One sheet of a servo motor's stator core. All sizes are from the motor's axis.

- Core: 31.5 mm high, welded along its outside.
- Housing: aluminium, bore 120 H7. The core must stay tight in it at 95 °C, with the housing at 85 °C.
- Rotor: eight poles, 60.5 across, up to 5000 rpm; at least 0.6 mm of air.
- Coils: twelve, each round its own tooth, wound in place by a needle 1.6 wide. The slots get a 0.25 mm lining.
- Flux: about 0.44 mWb through each tooth.
- A 4 mm pin in the housing, at the top, reaches in to radius 56.7 and clocks the core.
- Quantity: 8,000 cores a year.

Flux alternates at up to 5000/60 × 4 = 333 Hz, so the sheet is thin, low-loss M270-35A, 0.35 mm. Stacked to height, 87 or 88 coated sheets make a core, and at about 700,000 a year a progressive die pays.

Teeth are 10 wide, and the core's height holds about 30.6 mm of iron: 0.44 mWb over 10 x 30.6 mm is 1.44 T. The rim carries up to half the flux of a pole, which is 1/√3 of a tooth's, or 0.254 mWb. It is 5.75 mm thick at the middle of a slot, which gives 1.44 T too.

The bore is 62, leaving 0.75 mm of air. Slot mouths are 2.8 wide, so the 1.6 needle passes with 0.6 on each side.

The rim is 120.2 across, held to +0.06/−0.05. Against the H7 bore that is at least 0.115 mm tight, and heat takes 0.075.

Six weld grooves and the pin's slot, 4.2 wide with its floor at 56.4, all lie behind teeth, where the rim is deeper than at mid-slot. The pin's slot still leaves only 5.06 mm of iron between its corners and those of the coil slots beside it: there the rim's 0.254 mWb gives up to 1.64 T, the highest in the sheet, but only over a few millimetres at one tooth.

The model, in FreeCAD:

```python
"""Stator lamination."""

import math
import FreeCAD as App
import Part
from FreeCAD import Vector

STATOR_FIT = 0.2  # stack in the housing, which outgrows it by 0.014 in 10 K: at 100 C, with the H7 bore at its top, 0.055 is left on a rim of 120.2 and 0.005 on the smallest
STATOR_OD = 120
SLOTS = 12
SHEET_T = 0.35
STATOR_BORE, TOOTH_W, SHOE_BACK, SLOT_FLOOR, SLOT_MOUTH = 62, 10, 32.8, 52.5, 2.8
WELD_GROOVES, WELD_GROOVE_R, WELD_GROOVE_AT = 6, 1.5, 60.5
PIN_SLOT_W, PIN_SLOT_FLOOR, PIN_SLOT_R = 4.2, 56.4, 0.5
HALF_SLOT = 180 / SLOTS
SHOE_TIP = SHOE_BACK * math.tan(math.radians(HALF_SLOT)) - SLOT_MOUTH / 2 / math.cos(math.radians(HALF_SLOT))

ORIGIN, Z = Vector(0, 0, 0), Vector(0, 0, 1)


def slot_wall(inset=0):
    """Round one slot from shoe tip to shoe tip, so far clear of the iron; its middle lies on +x."""
    shoe, flank, floor = SHOE_BACK + inset, TOOTH_W / 2 + inset, SLOT_FLOOR - inset
    turn = App.Rotation(Z, -HALF_SLOT)
    side = [turn.multVec(Vector(x, y, 0)) for x, y in ((shoe, SHOE_TIP), (shoe, flank), (floor, flank))]
    return [*side, Vector(floor / math.cos(math.radians(HALF_SLOT)), 0, 0), *[Vector(p.x, -p.y, 0) for p in side[::-1]]]


def slot_outline():
    """One slot with its mouth."""
    return [Vector(STATOR_BORE / 2 - 2, -SLOT_MOUTH / 2, 0), *slot_wall(), Vector(STATOR_BORE / 2 - 2, SLOT_MOUTH / 2, 0)]


def lamination_outline():
    """The rim, with the grooves in which the stack is welded and the slot for the key pin."""
    disc = Part.makeCylinder((STATOR_OD + STATOR_FIT) / 2, SHEET_T)
    groove = Part.makeCylinder(WELD_GROOVE_R, SHEET_T, Vector(WELD_GROOVE_AT, 0, 0))
    grooves = [groove.rotated(ORIGIN, Z, i * 360 / WELD_GROOVES) for i in range(WELD_GROOVES)]
    pin_slot = Part.makeBox(PIN_SLOT_W, PIN_SLOT_W + 1, SHEET_T, Vector(-PIN_SLOT_W / 2, PIN_SLOT_FLOOR, 0))
    pin_slot = pin_slot.makeFillet(PIN_SLOT_R, [e for e in pin_slot.Edges if e.BoundBox.ZLength > SHEET_T / 2])
    return disc.cut([*grooves, pin_slot])


rim = lamination_outline()
# the seam of the bore lies in a slot mouth
bore = Part.makeCylinder(STATOR_BORE / 2, SHEET_T).rotated(ORIGIN, Z, HALF_SLOT)
points = slot_outline()
slot = Part.Face(Part.makePolygon([*points, points[0]])).extrude(Vector(0, 0, SHEET_T))
slots = [slot.rotated(ORIGIN, Z, HALF_SLOT + i * 360 / SLOTS) for i in range(SLOTS)]
lamination = rim.cut(bore).cut(slots).removeSplitter()

result = lamination
Part.show(result)
```
